- Forty a year are needed, two for each leg exoskeleton.
- The part keeps a metal hip hinge from pressing on the side of the wearer's thigh.
- Datum: hinge axis at the hinge's flat inner cheek, Z toward the body.
- The cheek is round, 38 mm across, with a horn 8 mm wide that reaches 29 mm from the axis. It is the only face to fix to. It turns with the thigh.
- A pivot head stands on the axis, 14 mm across and 2 mm high.
- A stop screw passes 25 mm from the axis. Its end stays 0.9 mm behind the cheek's plane and moves as the hip bends, so it must be covered but not touched.
- The thigh begins about 10 mm from the cheek and yields; up to 14 mm may be used.
- Worn over thin clothing, with sweat and daily wiping.

Metal edges and a moving screw end must be kept off soft flesh, so the pad has to reach well past the 38 mm cheek. I make it 76 mm across. This covers the screw at 25 mm radius, but a back of foam alone would clear its end by 0.9 mm only while nothing presses on the pad. Beyond the round cheek 19 mm of soft foam would have no backing, and the thigh could push it onto the moving screw. So a disc of 1 mm glass-fibre laminate, 66 mm across with a 15 mm hole for the pivot head, is bonded between foam and cheek. It reaches 14 mm past the cheek. If the thigh leans on the pad with 200 N, that is 0.044 N/mm², or 0.84 N on a strip 1 mm wide of the 19 mm overhang. Even with all of this at the disc's rim, and a stiffness of 18,000 N/mm², the disc bends by 0.84 × 14³ / (3 × 18,000 × 1/12) = 0.5 mm, so it stays clear of the screw. The foam reaches 5 mm past the disc and keeps its edge off the thigh. The pad stands 12 mm from the cheek, within the 14 mm allowed.

Soft polyurethane is foamed in a two-part mould. A simple mould gives the domed face directly, which foam cut from sheet would not.

The dome is 11 mm high in the middle, so on its disc it presses about 2 mm into the thigh, and falls to a 4 mm rim. The rim leans in by 12° and releases from the mould.

A recess in the foam's back, 2.2 mm deep, takes the pivot head, which stands 1 mm out of the disc, and leaves 1.2 mm free above it. It tapers from 15 to 14.4 mm across, so the foam lies flat on the disc for bonding.

The part in FreeCAD (millimetres):

```python
"""Hip pad."""

import math
import FreeCAD as App
import Part
from FreeCAD import Vector

PIVOT_HEAD = 14
PIVOT_HEAD_T = 2
HIP_PAD_D, HIP_PAD_T, PAD_RIM = 76, 11, 4
BACKING_D, BACKING_HOLE, BACKING_T = 66, 15, 1


def dome(d, high, rim):
    """A cushion on z = 0, whose edge stands rim high and leans in."""
    lean = math.tan(math.radians(12))
    edge = d / 2 - rim * lean
    crown = (edge**2 + (high - rim)**2) / (2 * (high - rim))  # radius of the top
    side = Part.makeCone(d / 2, d / 2 - 2 * high * lean, 2 * high)
    return side.common(Part.makeSphere(crown, Vector(0, 0, high - crown)))


pad = dome(HIP_PAD_D, HIP_PAD_T, PAD_RIM)
pad = pad.cut(Part.makeCone(PIVOT_HEAD / 2 + 0.5, PIVOT_HEAD / 2 + 0.2, PIVOT_HEAD_T + 0.2))  # sits over the pivot's head

# glass-fibre laminate, keeps the foam off the moving stop screw
backing = Part.makeCylinder(BACKING_D / 2, BACKING_T)
backing = backing.cut(Part.makeCylinder(BACKING_HOLE / 2, BACKING_T + 2, Vector(0, 0, -1)))

result = backing.fuse(pad.translated(Vector(0, 0, BACKING_T))).removeSplitter()  # laminate and foam, drawn as the one solid that bonding makes of them
Part.show(result)
```
